- Needed: 2.4 million a year, one for each flank of every stator tooth.
- Job: insulate a 200 V class coil from the steel beside it, and from the coil on the next tooth.
- Datum: the flat flank of the tooth and the motor's axis. The slot runs from radius 12.3 to 16.4 mm; the steel is 16.1 mm long.
- Moulded end pieces continue the slot's walls flush for 2.2 mm past both ends of the steel.
- The coil is wound after this part is in place. It builds up 1.4 mm at the inside and 1.7 mm at the yoke.
- Wire and steel must be about 2 mm apart along the surface at each end.
- The next tooth stands at 30°, with a coil and a liner of its own. Half the slot is about 1.9 mm wide at radius 12.6 mm.
- Moulding compound fills the slot afterwards.

Half the slot is 1.9 mm wide at its narrow end and the coil takes 1.4 mm of it, so about 0.5 mm is left for insulation. A moulded wall on both sides of the coil would have to be under 0.25 mm thick. PET film of 0.2 mm does it: one layer under the coil and one over it make 1.8 mm in all.

The strip is cut on a steel-rule die and folded hot, with 0.2 mm inside radii. One leg stands 1.7 mm high at the bore side, the floor lies on the flank, and the wall at the yoke carries on into a flap. The flap is held open during winding, then springs back onto the coil and ends at radius 12.6 mm. With the neighbour's flap, two films part the coils.

The liner is 19.7 mm long, 1.8 mm more than the steel at each end. With the film's own thickness that gives the 2 mm.

The part in build123d (millimetres):

```python
"""Slot liner. A film channel along a tooth's flank, which lies at y = 0. After winding its flap is folded over the coil, and parts it from the next."""

from build123d import *

SHEET = 0.35
SHEETS = 46
STACK = SHEET * SHEETS
SLOT_IN = 12.3
SLOT_OUT = 16.4
FILM, LINER_LAP, LINER_LEG, FLAP_END = 0.2, 1.8, 1.7, 12.6
COIL_IN, COIL_OUT = SLOT_IN + FILM, SLOT_OUT - FILM
COIL_THIN = 1.4
COIL_THICK = 1.7


def coil_build(radius):
    return COIL_THIN + (COIL_THICK - COIL_THIN) * (radius - COIL_IN) / (COIL_OUT - COIL_IN)


def liner_side(inset):
    """Corners of the liner's outside, or of its inside a film further in, from the leg at the bore round to the flap's end."""
    inner, outer, flap = SLOT_IN + inset, SLOT_OUT - inset, 2 * FILM - inset
    return [(inner, LINER_LEG), (inner, inset), (outer, inset), (outer, flap + coil_build(outer)), (FLAP_END, flap + coil_build(FLAP_END))]


outside = liner_side(0)
inside = liner_side(FILM)

with BuildPart() as film:
    with BuildSketch():
        with BuildLine():
            FilletPolyline(*outside, radius=2 * FILM)
            FilletPolyline(*inside, radius=FILM)
            Line(outside[0], inside[0])
            Line(outside[-1], inside[-1])
        make_face()
    extrude(amount=STACK / 2 + LINER_LAP, both=True)

result = film.part
```
